A telescopic boom section needs something inside its rear end to stop the walls from folding. The section is a rectangular tube, 73.0 x 111.1 mm inside, with inner corners of 1.6 mm radius. Sliding pads bear on its outside near the corners over the last 80 mm. With the boom right out they press with about 45 kN in all.

A measuring wire runs along the tube's centre line. The wire's eye, 28 mm across, belongs to the next section and comes through this place when the boom is shut. It must never touch. 40 a year.

A flat plate across the tube keeps its four walls square, and can be welded in from the open end. Raw tubes vary by about 0.8 mm outside and 10% in their walls, so one can be 0.8 + 2 × 0.8 = 2.4 mm narrower inside than its nominal size. A single size of plate, with 0.4 mm to spare in a nominal tube, wouldn't go into that one. So each tube is measured inside its rear end, at its narrowest and with any weld bead there ground off, and its plate is cut 0.2 mm smaller all round. The program takes the measured width and height. It stands at the nominal ones, which give a plate of 72.6 x 110.7 mm. The plate's 2 mm corners clear those inside the tube.

The wire's eye sets the opening. A 40 mm hole in the middle leaves 6 mm round the 28 mm eye, enough for a boom that sags and wears.

The plate is 9.53 mm S355, laser-cut. Its narrowest section lies beside the hole: (72.6 - 40) × 9.53 = 311 mm². If the pads' whole 45 kN went through it, that would be 145 MPa, or 156 MPa in a plate cut 2.4 mm narrower. The tube's walls take a share as well, so this is on the safe side.

The part in FreeCAD (millimetres):

```python
"""Second tail. x and y are measured from the boom's pivot: the tube's centre line, and the plate's middle, lie at x = 0, y = 176. z runs forward along the tube, from the plate's rear face."""

import FreeCAD as App
import Part
from FreeCAD import Vector

T8 = 7.94
T10 = 9.53
SLIP = 0.4  # room in a cut hole for what is welded into it
TUBES = ((139.7, 177.8), (114.3, 152.4), (88.9, 127), (63.5, 101.6))
TUBE_WALL = T8
BOOM_W = 176
WIRE_WAY = 40
LENGTH_SENSOR = ((0, BOOM_W), (0, 96))


def tail_plate(inside, radius, thickness):
    """A plate that goes into a tube of this width and height inside."""
    x, y = [(size - SLIP) / 2 for size in inside]
    plate = Part.makeBox(2 * x, 2 * y, thickness, Vector(-x, BOOM_W - y, 0))
    corners = [e for e in plate.Edges if e.BoundBox.ZLength > thickness / 2]
    return plate.makeFillet(radius, corners)


k = 2
hole = WIRE_WAY
inside = [size - 2 * TUBE_WALL for size in TUBES[k]]  # nominal width and height: put in those measured in each tube's rear end before its plate is cut

part = tail_plate(inside, 2, T10)
part = part.cut(Part.makeCylinder(hole / 2, T10 + 2, Vector(*LENGTH_SENSOR[0], -1)))

result = part
Part.show(result)
```
